An excavator's final drive has two planetary stages on one axis. This gear takes the torque of the first stage's carrier to the four planets of the second. Distances run outboard from a bronze thrust washer, 39 x 76 mm, that limits the gear inboard.

- Planets: at 90° on 96 mm centres, 30 teeth, module 4, 20°, shift +0.05, lying from 1.2 to 81.2 mm. The ratio needs 17 teeth on the sun.
- Carrier boss: from 87 to 121 mm. Its loose inner spline has 17 teeth, module 4, 20°, shift +0.48, between diameters 65.4 and 76.8 mm. Its face at 87 mm is the outboard stop.
- The first stage's sun turns inside this gear. Its shank is 36.4 mm, its 37.5 mm spline must pass through at assembly, and its teeth start at 121.5 mm.
- Torque 7,200 N m both ways, up to 195 rpm.
- The four planets must share the load.
- Gear oil, -20 to 90 °C; 3,000 a year.

Each planet takes 7,200 N m / (4 x 0.0347 m) = 52 kN, so the flanks must be hard and the core tough: 20MnCr5, turned, hobbed, case-hardened and ground.

The carrier's spline has the gear's own tooth form. One hob pass therefore cuts gear and spline from end to end, with no run-out groove. Over the last 33.6 mm the tips are turned down from 79.8 to 76 mm to enter the boss, and the step that this leaves is the outboard stop. The spline sees about 67 MPa: 7,200 N m / (17 x 5.3 x 33.5 x 35.4 mm).

Unshifted teeth would run on 94 mm centres. A shift of 0.48, with the planets' 0.05, suits 96 mm.

The full teeth are 86.7 mm long and overlap the planets at both ends. There is no bearing: the gear floats in its loose spline and centres itself between the planets, which evens the load within each opposite pair. It cannot even it between the two pairs: that rests on the places of the planet pins, so 52 kN is a mean, and the four pin holes of the second stage's carrier must be bored in one setting. The 39 mm bore passes the inner sun's spline with 0.75 mm a side and leaves 11.4 mm under the tooth roots.

The model, in build123d:

```python
"""Output sun. Outboard is -z; the thrust washer's face, the brief's datum, lies at z = -288."""

from collections import namedtuple
from math import acos, cos, degrees, pi, radians, sin, tan
from build123d import *

Gear = namedtuple("Gear", "module teeth shift backlash", defaults=(0, 0.1))
SUN1 = Gear(4, 11, 0.4, 0.15)
PLANET1 = Gear(4, 34, -0.4, 0.15)
SUN2 = Gear(4, 17, 0.48, 0.15)
PLANET2 = Gear(4, 30, 0.05, 0.15)
Stage = namedtuple("Stage", "sun planet angles centres z cages cage_w web cheek r pin_top")  # z: the web's inner face
STAGE1 = Stage(SUN1, PLANET1, (0, 120, 240), 90, -409, 1, 34, 20, 13.6, 138, 20)
STAGE2 = Stage(SUN2, PLANET2, (45, 135, 225, 315), 96, -287, 2, 40, 26, 15.6, 146, 22)
STUB_R = 38
STUB_L = 34
SUN_BORE_R = 19.5
SUN_WASHER_T = 3
SUN_RECESS = 2


def polar(r, angle, z=0):
    return (r * cos(radians(angle)), r * sin(radians(angle)), z)


def section(*corners):
    """Half section to revolve about z. A corner is (r, z), (r, z, chamfer) or (r, z, -radius)."""
    with BuildSketch(Plane.XZ) as half:
        Polygon(*[corner[:2] for corner in corners], align=None)
        for r, z, *size in corners:
            if size:
                (chamfer if size[0] > 0 else fillet)(half.vertices().sort_by_distance((r, z, 0))[0], abs(size[0]))
    return half.sketch


def tip_r(gear):
    return gear.module * (gear.teeth / 2 + gear.shift + 1)


def root_r(gear):
    return gear.module * (gear.teeth / 2 + gear.shift - 1.25)


def flank(gear, inner, outer, shares=(0, 0.2, 0.45, 0.7, 1)):
    """Radius and half angle of a tooth, at places up its involute."""
    pitch, pressure = gear.module * gear.teeth / 2, radians(20)
    base = pitch * cos(pressure)
    half = (gear.module * (pi / 2 + 2 * gear.shift * tan(pressure)) - gear.backlash) / (2 * pitch) + tan(pressure) - pressure
    radii = [inner + (outer - inner) * share for share in shares]
    return [(r, degrees(half - tan(a := acos(min(1, base / r))) + a)) for r in radii]


def curved_teeth(gear, side, corner=0):
    """Outline of a wheel with this flank, this radius at its tips, and a tooth on +x."""
    (root, foot), (tip, land), step = side[0], side[-1], 360 / gear.teeth
    with BuildSketch() as wheel:
        with BuildLine(mode=Mode.PRIVATE) as tooth:
            for way in (-1, 1):
                Spline(*[polar(r, way * a) for r, a in side])
            ThreePointArc(*[polar(tip, way * land) for way in (-1, 0, 1)])
            if corner:
                fillet(tooth.vertices().group_by(Axis.X)[-1], corner)
            Line(polar(root, foot), polar(root, step - foot))
        make_face([edge.rotate(Axis.Z, k * step) for k in range(gear.teeth) for edge in tooth.edges()])
    return wheel.sketch


def teeth(gear):
    """Outline of a hobbed wheel."""
    side = flank(gear, root_r(gear) + 0.3 * gear.module, tip_r(gear))
    foot = min(side[0][1] + degrees(0.22 * gear.module / root_r(gear)), 0.48 * 360 / gear.teeth)
    return curved_teeth(gear, [(root_r(gear), foot), *side])


def hobbed(outline, *wheels):
    """A turned blank with teeth between two heights: each wheel is (gear, from, to)."""
    with BuildPart() as blank:
        revolve(section(*outline))
        for gear, low, high in wheels:
            with BuildSketch(Plane.XY.offset(low)):
                Circle(tip_r(gear) + 1)
                add(teeth(gear), mode=Mode.SUBTRACT)
            extrude(amount=high - low, mode=Mode.SUBTRACT)
    return blank.part


SUN_WASHER_Z = STAGE2.z + SUN_RECESS - SUN_WASHER_T
SUN2_TOP, SUN2_STEP, SUN2_END = SUN_WASHER_Z - 0.2, STAGE1.z + STUB_L + 0.1, STAGE1.z + 0.5
SUN2_TEETH = [(SUN2, SUN2_END, SUN2_TOP)]

result = hobbed([(SUN_BORE_R, SUN2_TOP), (tip_r(SUN2), SUN2_TOP), (tip_r(SUN2), SUN2_STEP), (STUB_R, SUN2_STEP), (STUB_R, SUN2_END), (SUN_BORE_R, SUN2_END)], *SUN2_TEETH)
```
